The right-hand gearmotor of our robot swings in a well that is open to the floor. Wheel spray must not get from there to the electronics. Design the enclosure over it.

x is from the robot's middle to the right, y rearward from the axle, z from the floor.
- The floor plate's opening runs from x = 106 to the frame web at x = 223, and from y = -318 to 80. The web is arched over the gearmotor, which passes out under it to the wheel; the arch's edge is at z = 178, rising to 186 at the rear. The floor's top is at z = 31.
- A cross beam lies at z = 186, just above.
- The gearmotor reaches in to x = 110, up to z = 178 at full swing, and from y = -297 to 63.
- Three cables leave to the rear at x = 140, z = 155, with plugs up to 28 mm. A foam seal, 64 x 50, is stuck round them.
- A loudspeaker ahead of the well must be heard through it at x = 165, z = 140, behind a 70 mm mesh patch.

No load but spray. 400 a year.

Nothing pushes on this hood, so 1.5 mm DC01 is enough. It is laser cut and folded from one blank: the inner wall stands in the middle, and the roof and both end walls fold from its edges. The fourth side stays open under the web's arch, where the gearmotor passes out to the wheel. The bottom is open too, so that water drains.

The walls stand round the floor's opening, with their inner faces on its edges. That leaves 4 mm to the gearmotor. The roof's top is at z = 186, against the cross beam, and its underside clears the gearmotor by 6.5 mm at full swing.

Roof and end walls meet with a 0.3 mm gap, which is sealed after the hood is welded in. At each of the inner wall's two top corners the bends leave a hole about 4 mm wide. Sealer must fill these holes too, and the seams to floor and web, or spray gets through. The rear wall has a 48 x 34 window, wide enough for the plugs, with 8 mm of flat land all round for the seal. The front wall has a 60 mm sound port, so the patch gets 5 mm of land.

The model, in FreeCAD:

```python
"""Opposite motor hood."""

import FreeCAD as App
import Part
from FreeCAD import Vector

CLEARANCE = 27
FLOOR_T = 4
PLATE_T = 5
WEB_LOW = CLEARANCE + FLOOR_T
SEAM_X = 228
COVER_R = 2
WEB_X = SEAM_X - PLATE_T
SEAT_Z = 186
WELL_X = 106
WELL_ENDS = (-318, 80)
HOOD_T = 1.5
ENTRY_AT = (140, 155)
ENTRY_WINDOW = (48, 34)
SOUND_PORT, SOUND_PORT_D = (-165, 140), 60


def block(x0, x1, y0, y1, z0, z1):
    """A box between two coordinates along each axis."""
    return Part.makeBox(x1 - x0, y1 - y0, z1 - z0, Vector(x0, y0, z0))


def rounded(solid, r, pick):
    """Fillets the edges that pick accepts."""
    return solid.makeFillet(r, [e for e in solid.Edges if pick(e)])


def make_motor_hood():
    """Stands round the floor's opening and meets the web, so the sealed gearmotor swings outside the robot's dry room."""
    (front, back), wall, bend, gap = WELL_ENDS, WELL_X - HOOD_T, HOOD_T + COVER_R, 0.3

    # Side wall, folded into the front and back walls
    def upright(x):
        return lambda e: e.BoundBox.ZLength > 1 and abs(e.CenterOfMass.x - x) < 0.01

    top = SEAT_Z - bend - 1
    outer = rounded(block(wall, WEB_X, front - HOOD_T, back + HOOD_T, WEB_LOW, top), bend, upright(wall))
    inner = rounded(block(WELL_X, WEB_X, front, back, WEB_LOW, top), COVER_R, upright(WELL_X))
    walls = outer.cut(inner)

    # Top, folded down into the side wall
    def ridge(x, z):
        return lambda e: (e.BoundBox.YLength > 1 and abs(e.CenterOfMass.x - x) < 0.01
                          and abs(e.CenterOfMass.z - z) < 0.01)

    y0, y1 = front + COVER_R + 1, back - COVER_R - 1
    low = SEAT_Z - bend - 2
    outer = rounded(block(wall, WEB_X, y0, y1, low, SEAT_Z), bend, ridge(wall, SEAT_Z))
    inner = rounded(block(WELL_X, WEB_X, y0, y1, low, SEAT_Z - HOOD_T), COVER_R, ridge(WELL_X, SEAT_Z - HOOD_T))
    cover = outer.cut(inner)

    pieces = [cover, block(wall + bend + 1, WEB_X, front + gap, back - gap, SEAT_Z - HOOD_T, SEAT_Z)]
    for y in (front - HOOD_T, back):
        pieces.append(block(wall + bend + 1, WEB_X, y, y + HOOD_T, WEB_LOW, SEAT_Z - HOOD_T))
    hood = walls.multiFuse(pieces).removeSplitter()

    (x, z), (width, height) = ENTRY_AT, ENTRY_WINDOW
    window = block(x - width / 2, x + width / 2, back, back + HOOD_T, z - height / 2, z + height / 2)
    window = rounded(window, 6, lambda e: e.BoundBox.YLength > 1)
    return hood.cut(window)


def make_opposite_motor_hood():
    """The speaker sounds through a port in its front wall.

    Here x counts to the robot's left, so this right-hand hood lies at negative x.
    """
    hood = make_motor_hood().mirror(Vector(0, 0, 0), Vector(1, 0, 0))
    x, z = SOUND_PORT
    port = Part.makeCylinder(SOUND_PORT_D / 2, HOOD_T, Vector(x, WELL_ENDS[0] - HOOD_T, z), Vector(0, 1, 0))
    return hood.cut(port)


result = make_opposite_motor_hood()
Part.show(result)
```
